Rear of a 40 mm square servomotor; carries bearing and encoder. Datum: axis and front face; z rearward, y up, angles from x.

- Stator: 37 mm, to z 2.5; coil ends 36.6 mm, to z 8.3; 2 mm dowel at radius 19, 120°, to z 2.2.
- Frame: 40 mm square, seam z 0, closed with anaerobic sealant.
- Motor's M4 mounting screws, ahead of the bracket: 46 mm circle, 45° and 225°; their 3 mm key passes along the bracket's corners.
- Floating bearing 6 x 19 x 6 from z 8.6, then 1.2 mm for its spring; 35 N radial, 28 N axial.
- M2.5 tie screws at (-16.7, 13.6) and opposite, to z 7.4.
- Power socket's mouth on top, 3.5 x 13.9 at z 10.6; the resin that cradles the socket is 18.4 wide, from radius 11.6 to 18.3, to z 13.9. M2 plug screws at x/z 10.8/6.6 and -10.8/10.2; locating pins at ±6/3.1.
- Earth lug, M2: face z 10.9, radius 14.8, 20°.
- Encoder support: face z 19, lip 22.7, M2 screws at radius 13.5, 75/212/320°.
- Cover: seam z 17, bore 35, M2 screws at (-17, 14.5) and opposite.
- Hub set screw at z 19.9, reached from 135°.
- Watertight to IP67 with the power plug on; 30,000 yearly.

A hub standing inside a thin shell, with a rib beside it, suits die casting in A380. The dies open along the axis and the sides have draft. The seats are machined afterwards, and so is the 6.6 x 14.4 mm window on top, so that the die needs no slides.

The front bore of 37.03 mm slips over the stator's end. It leaves about 1.3 mm of wall at the flats, and 1 mm of sealing land beside its lead-in. The bearing's hub has walls of about 1.5 mm, and the room around it is left for the wiring and the power socket. A web of 1.4 mm behind the bearing backs the spring, with a 7 mm hole for the shaft.

The rib brings bare metal up to the earth lug. A platform of 34.97 mm centres the cover, and its 22.8 mm recess centres the encoder support. A slot 4 mm wide and 0.8 mm deep across the platform lets a driver reach the hub's set screw.

CAD program (FreeCAD, mm):

```python
"""Rear bracket. Its front face is z = 0; the near side is -X.

Stations (*_AT, CREST_FROM, CREST_TO and those of the plug's holes) count from the motor's mounting face, 46 mm ahead of the front face."""

import math
import FreeCAD as App
import Part
from FreeCAD import Vector

SIDE, CORNER_R, EDGE_R, CREST_R = 40, 2.5, 1, 0.5
BRACKET_AT = 46
COVER_AT = 63
DRAFT = 0.6  # degrees, on the outside of the casting
CORE_DRAFT, CAST_R = 3, 0.6  # degrees on the rib's sides; radius in the corners of the room's floor
LEAD_IN = 0.3
FRAME_COVE = (21.5, 21.5, 10.4)  # centre and radius of the coves at the front; their floor leaves the wall and the sealing land of the flats
REAR_COVE, COVE_KNEE_AT = (19.6, 18.1, 5.9), 51  # the coves close in along the bracket, fastest before the knee
CREST_FROM, CREST_TO = 55, 59  # the upper near corner runs out from round to sharp
TIE_XY = (-16.7, 13.6)
TIE_D = 2.5
TIE_TAP_DEPTH = 8.2
DOWEL_D = 2
DOWEL_OUT = 2.2
DOWEL_PLAY = 0.1
DOWEL_END_ROOM = 0.4
DOWEL_ANGLE = 120
REAR_DOWEL_R = 19
M2, M2_HOLE_D = 2, 2.4
PITCH = {2: 0.4, 2.5: 0.45, 3: 0.5}  # metric coarse threads
SPIGOT_PLAY = 0.03
REAR_BEARING, REAR_BEARING_AT = (6, 19, 6, 10.2), 54.6  # 626
WAVE_ROOM = 1.2
KEYWAY_ANGLE = 135
STATOR_D = 37
BRACKET_PLAY, BRACKET_FLOOR_AT, BRACKET_HUB_R, BORE_STOCK = 0.03, 60.5, 11.25, 0.25
RIB_W, RIB_R, RIB_STOCK, TRACK_W, TRACK_STEP, CRADLE_ARC, LUG_ARC = 4.6, 0.5, 0.3, 5, 0.04, 70, 36  # milled tracks: room for the socket's cradle, and the earth lug's seat
DRIVER_SLOT_W = 4  # the way to the encoder hub's set screw
WEB_HOLE_D, PLATFORM_D, PLATFORM_H, RECESS_D, RECESS_AT = 7, 35, 2, 22.8, 63.2
WINDOW_AT, WINDOW_L, WINDOW_W, WINDOW_R = 55.3, 6.6, 14.4, 1.1
PLUG_TAPS, PLUG_TAP_DEPTH = [(10.8, 52.6), (-10.8, 56.2)], 2.8  # across, station
PLUG_DIMPLES, DIMPLE_D, DIMPLE_DEPTH, SINK_D = [(6, 49.1), (-6, 49.1)], 1.2, 1.3, 2.6
PIN_AT = 56.6
PIN_D = 0.6
POWER_FLOOR = 14.1
EARTH_R = 14.8
EARTH_ANGLE = 20
POST_R = 13.5
POST_ANGLES = (75, 212, 320)
SUPPORT_LIP = 0.8
COVER_ROOM_DRAFT = 2
COVER_SCREW_XY = (-17, 14.5)
COVER_TAP_DEPTH = 5.2
HALF = SIDE / 2
BRACKET_L = COVER_AT - BRACKET_AT
BRACKET_BORE = STATOR_D + BRACKET_PLAY
SPRING_AT = REAR_BEARING_AT + REAR_BEARING[2]
LUG_AT = PIN_AT + PIN_D / 2
PLATFORM_AT = COVER_AT + PLATFORM_H
CRADLE_TRACK_R = (BRACKET_BORE - TRACK_W) / 2 - TRACK_STEP
X_AXIS, Z_AXIS = Vector(1, 0, 0), Vector(0, 0, 1)


def polar(r, angle):
    return Vector(r * math.cos(math.radians(angle)), r * math.sin(math.radians(angle)), 0)


def opposite(xy):
    """A point and its twin across the axis."""
    return [Vector(xy[0], xy[1], 0), Vector(-xy[0], -xy[1], 0)]


def slope(length, angle=DRAFT):
    return length * math.tan(math.radians(angle))


def on_top(shape, x, at):
    """Stands a shape on the top of the housing, at this place across the motor and this station."""
    place = App.Placement(Vector(x, HALF, at - BRACKET_AT), App.Rotation(X_AXIS, -90))
    return shape.transformed(place.toMatrix())


POST_XYS = [polar(POST_R, a) for a in POST_ANGLES]
EARTH_XY = polar(EARTH_R, EARTH_ANGLE)


def bend(centre, start, end):
    """The shorter arc from start to end about a centre."""
    out = (start - centre) + (end - centre)
    return Part.Arc(start, centre + out.normalize() * (start - centre).Length, end)


def outline(inset=0.0, cove=FRAME_COVE, crest=CORNER_R):
    """The housing's section: a square with two round corners and two coves. crest: the upper near corner's radius."""
    half = HALF - inset
    x, y, r = cove[0], cove[1], cove[2] + inset
    # Centres of the cove and of the round edges on either side of it
    inner, reach = half - EDGE_R, r + EDGE_R
    middle = Vector(x, y, 0)
    side = Vector(inner, y - math.sqrt(reach ** 2 - (inner - x) ** 2), 0)
    upper = Vector(x - math.sqrt(reach ** 2 - (inner - y) ** 2), inner, 0)
    low = middle + (side - middle) * (r / reach)
    high = middle + (upper - middle) * (r / reach)
    curves = []
    for s, before, after in ((1, CORNER_R, crest), (-1, crest, CORNER_R)):
        side_end = Vector(half, side.y, 0) * s
        top_start = Vector(upper.x, half, 0) * s
        top_end = Vector(after - half, half, 0) * s
        curves += [
            Part.LineSegment(Vector(half, before - half, 0) * s, side_end),
            bend(side * s, side_end, low * s),
            bend(middle * s, low * s, high * s),
            bend(upper * s, high * s, top_start),
            Part.LineSegment(top_start, top_end),
            bend(Vector(after - half, half - after, 0) * s, top_end, Vector(-half, half - after, 0) * s),
        ]
    return Part.Wire([c.toShape() for c in curves])


def turned(*points):
    """A half section of (radius, z) points, revolved about Z."""
    corners = [Vector(r, 0, z) for r, z in points]
    section = Part.Face(Part.makePolygon(corners + corners[:1]))
    return section.revolve(Vector(0, 0, 0), Z_AXIS, 360)


def track(radius, middle, arc):
    """What a cutter sweeps along an arc about the axis."""
    start, end = middle - arc / 2, middle + arc / 2
    inner, outer = radius - TRACK_W / 2, radius + TRACK_W / 2
    curves = [
        Part.Arc(polar(outer, start), polar(outer, middle), polar(outer, end)),
        Part.Arc(polar(outer, end), polar(radius, end) + polar(TRACK_W / 2, end + 90), polar(inner, end)),
        Part.Arc(polar(inner, end), polar(inner, middle), polar(inner, start)),
        Part.Arc(polar(inner, start), polar(radius, start) + polar(TRACK_W / 2, start - 90), polar(outer, start)),
    ]
    return Part.Face(Part.Wire([c.toShape() for c in curves]))


def drill_depth(d, depth):
    """How deep a blind hole is drilled for a thread of this depth."""
    return depth + 1.5 * PITCH[d] + 0.1


def tapped_hole(d, depth):
    """A blind thread below z = 0, on its drilled hole."""
    core, deep = (d - PITCH[d]) / 2, drill_depth(d, depth)
    return turned((0, 0), (d / 2, 0), (d / 2, -depth), (core, -depth), (core, -deep), (0, -deep - slope(core, 20)))


def bracket_skin(stock=0.0):
    """From the frame's section to the cover's: the coves close in, and the upper near corner runs out sharp."""
    sections = []
    for z, share, crest in ((-stock, 0, CORNER_R), (COVE_KNEE_AT - BRACKET_AT, 0.7, CORNER_R), (CREST_FROM - BRACKET_AT, 0.9, CORNER_R),
                            (CREST_TO - BRACKET_AT, 0.97, CREST_R), (BRACKET_L + stock, 1, CREST_R)):
        cove = [a + (b - a) * share for a, b in zip(FRAME_COVE, REAR_COVE)]
        sections.append(outline(slope(BRACKET_L - z), cove, crest).translated(Vector(0, 0, z)))
    return Part.makeLoft(sections, True, True).removeSplitter()


def bracket_room(stock=0.0):
    """The cored room round the rear bearing's hub. A rib across it carries the earth lug."""
    floor, wall = BRACKET_FLOOR_AT - BRACKET_AT, BRACKET_BORE / 2 - BORE_STOCK
    hub = REAR_BEARING_AT - BRACKET_AT - stock
    room = turned((0, -stock), (wall + slope(stock, COVER_ROOM_DRAFT), -stock), (wall - slope(floor, COVER_ROOM_DRAFT), floor), (BRACKET_HUB_R, floor),
                  (BRACKET_HUB_R - slope(floor - hub, COVER_ROOM_DRAFT), hub), (0, hub))
    room = room.makeFillet(CAST_R, [e for e in room.Edges if e.BoundBox.ZMin > floor - 0.01])

    rib_h = BRACKET_FLOOR_AT - LUG_AT + RIB_STOCK
    sections = []
    for h in (0, rib_h):
        u, v = RIB_W - slope(h, CORE_DRAFT), RIB_W / 2 - slope(h, CORE_DRAFT)
        sections.append(Part.makePolygon([Vector(EARTH_R + a * u, b * v, floor - h)
                                          for a, b in ((-1, -1), (1, -1), (1, 1), (-1, 1), (-1, -1))]))
    rib = Part.makeLoft(sections, True, True).rotated(Vector(0, 0, 0), Z_AXIS, EARTH_ANGLE)
    room = room.cut(rib)

    # The rib's sides are rounded into the hub, the floor and the wall
    across = polar(1, EARTH_ANGLE + 90)
    feet = [e for e in room.Edges
            if e.CenterOfMass.z > LUG_AT - BRACKET_AT
            and RIB_W / 2 - slope(rib_h, CORE_DRAFT) < abs(e.CenterOfMass.dot(across)) < RIB_W / 2 + 0.01]
    return room.makeFillet(RIB_R, feet)


bore, seat, platform = BRACKET_BORE / 2, REAR_BEARING[1] / 2, (PLATFORM_D - SPIGOT_PLAY) / 2
floor, mouth, web, top = (at - BRACKET_AT for at in (BRACKET_FLOOR_AT, REAR_BEARING_AT, SPRING_AT + WAVE_ROOM, PLATFORM_AT))
skin, room = bracket_skin(), bracket_room()
cradle_room, lug_seat = track(CRADLE_TRACK_R, 90, CRADLE_ARC), track(EARTH_R, EARTH_ANGLE, LUG_ARC)

bracket = skin.fuse(turned((0, BRACKET_L), (platform, BRACKET_L), (platform, top - LEAD_IN), (platform - LEAD_IN, top), (0, top)))
cuts = [
    room,
    turned((0, 0), (bore + LEAD_IN, 0), (bore, LEAD_IN), (bore, mouth), (0, mouth)),
    cradle_room.extrude(Vector(0, 0, floor)),
    lug_seat.extrude(Vector(0, 0, LUG_AT - BRACKET_AT)),
]

# Slot for the rear dowel
slot_r = (DOWEL_D + DOWEL_PLAY) / 2
near, far = polar(REAR_DOWEL_R - DOWEL_D, DOWEL_ANGLE), polar(REAR_DOWEL_R, DOWEL_ANGLE)
along, aside = polar(slot_r, DOWEL_ANGLE), polar(slot_r, DOWEL_ANGLE + 90)
slot = Part.Wire([c.toShape() for c in (
    Part.LineSegment(near - aside, far - aside),
    Part.Arc(far - aside, far + along, far + aside),
    Part.LineSegment(far + aside, near + aside),
    Part.Arc(near + aside, near - along, near - aside),
)])
cuts.append(Part.Face(slot).extrude(Vector(0, 0, DOWEL_OUT + DOWEL_END_ROOM)))

# Bearing seat, spring seat, shaft hole, and the recess that centres the board support
cuts.append(turned((0, mouth), (seat + LEAD_IN, mouth), (seat, mouth + LEAD_IN), (seat, web), (WEB_HOLE_D / 2, web), (WEB_HOLE_D / 2, RECESS_AT - BRACKET_AT),
                   (RECESS_D / 2, RECESS_AT - BRACKET_AT), (RECESS_D / 2, top), (0, top)))

for xy in opposite(TIE_XY):
    cuts.append(tapped_hole(TIE_D, TIE_TAP_DEPTH).rotated(Vector(0, 0, 0), X_AXIS, 180).translated(xy))
for xy in opposite(COVER_SCREW_XY):
    cuts.append(tapped_hole(M2, COVER_TAP_DEPTH).translated(xy + Vector(0, 0, BRACKET_L)))
for xy in POST_XYS:
    cuts.append(Part.makeCylinder(M2 / 2, top - floor + CAST_R, xy + Vector(0, 0, floor - CAST_R)))
cuts.append(Part.makeCylinder(M2_HOLE_D / 2, PLATFORM_AT - LUG_AT, EARTH_XY + Vector(0, 0, LUG_AT - BRACKET_AT)))
driver_slot = Part.makeBox(PLATFORM_D / 2, DRIVER_SLOT_W, SUPPORT_LIP, Vector(PLATFORM_D / 4, -DRIVER_SLOT_W / 2, top - SUPPORT_LIP))
cuts.append(driver_slot.rotated(Vector(0, 0, 0), Z_AXIS, KEYWAY_ANGLE))

# Window of the power socket, and the holes for its plug
window = Part.makeBox(WINDOW_W, HALF - POWER_FLOOR, WINDOW_L, Vector(-WINDOW_W / 2, POWER_FLOOR, WINDOW_AT - BRACKET_AT - WINDOW_L / 2))
cuts.append(window.makeFillet(WINDOW_R, [e for e in window.Edges if e.BoundBox.YLength > 1]))
for x, at in PLUG_TAPS:
    cuts.append(on_top(tapped_hole(M2, PLUG_TAP_DEPTH), x, at))
for x, at in PLUG_TAPS + PLUG_DIMPLES:
    cuts.append(on_top(Part.makeCone(0, SINK_D / 2, SINK_D / 2, Vector(0, 0, -SINK_D / 2)), x, at))
for x, at in PLUG_DIMPLES:
    cuts.append(on_top(Part.makeCylinder(DIMPLE_D / 2, DIMPLE_DEPTH, Vector(0, 0, -DIMPLE_DEPTH)), x, at))

for tool in cuts:
    bracket = bracket.cut(tool)

result = bracket.removeSplitter()
Part.show(result)
```
